A robot's chassis has an upright steel web along each side, interrupted above the wheel motor. This part bridges the gap.

Datum: the wheel axle's plane and the floor.
- The webs are 5 mm thick and end 52 mm ahead of and behind the axle. Their top edge is at 167 mm.
- Each web end has three 9 mm holes at 62, 80 and 98 mm from the axle, 158 mm up. Only the outer side can be reached with a tool.
- The motor is lowered in from above, so the bridge must come off. In use the motor rises to 144 mm.
- Inward of the webs, 15 mm is free.
- A 16 mm cable bundle lies along the top and must be tied at two places. The bundle runs on under a cover, whose underside is at 195 mm.
- Worst load, with a front caster hanging over a dip: 3.5 kN along the part and 1.5 kN of shear across the gap.
- 2,000 a year.

The bridge must be removable and can only be screwed from outside, so it carries the threads itself. It is a flat bar, laser cut from S355 and tapped M8 at the six web holes. At 8 mm thick it gives each screw one diameter of thread without nuts.

It is 220 mm long and 24 mm high, from 148 to 172 mm above the floor. That leaves 4 mm over the risen motor and 7 mm between the cable bundle and the cover. Shear bends it most at the innermost screws, 62 mm from the middle: 1.5 kN × 62 mm = 93 Nm, about 140 MPa there. The pull adds 3,500 / (16 × 8) = 27 MPa. The bar lies against the web's inner face, so the pull also runs (8 + 5) / 2 = 6.5 mm off its middle. As the webs are thinner than the bar and may yield to this, it can bend the bar flatwise with up to 3,500 N × 6.5 mm = 22,750 Nmm, which is 22,750 / (16 × 8² / 6) = 133 MPa at a screw hole. Together that is about 300 MPa, 65 MPa over the 235 MPa yield of S235. The bar is therefore of S355, which yields at 355 MPa and leaves 55 MPa in hand.

Two 7 mm holes, 45 mm each side of the middle, take the cable ties. The outline has 3 mm corners and no bends, so only tapping and painting follow the cut.

CAD program (CadQuery, mm):

```python
"""Web tie."""

import cadquery as cq


def both_sides(points):
    """The points, then their mirror images in reverse, so that half an outline gives the whole."""
    return [*points, *((-x, y) for x, y in reversed(points))]


TIE_T, TIE_Y, TIE_Z, TIE_SCREWS, TIE_SLOTS = 8, 110, (148, 172), [(y, 158) for y in (62, 80, 98)], both_sides([(-45, 161)])


def make_web_tie():
    """Closes the gap in the webs above a wheel motor. In S355, as S235 could yield at the innermost screws."""
    return (
        cq.Workplane("YZ")
        .moveTo(0, sum(TIE_Z) / 2)
        .rect(2 * TIE_Y, TIE_Z[1] - TIE_Z[0])
        .extrude(TIE_T)
        .edges("|X")
        .fillet(3)
        .copyWorkplane(cq.Workplane("YZ"))
        .pushPoints(both_sides(TIE_SCREWS))
        .circle(8 / 2)
        .cutBlind(TIE_T)
        .pushPoints(TIE_SLOTS)
        .circle(7 / 2)
        .cutBlind(TIE_T)  # for cable ties
    )


result = make_web_tie()
```
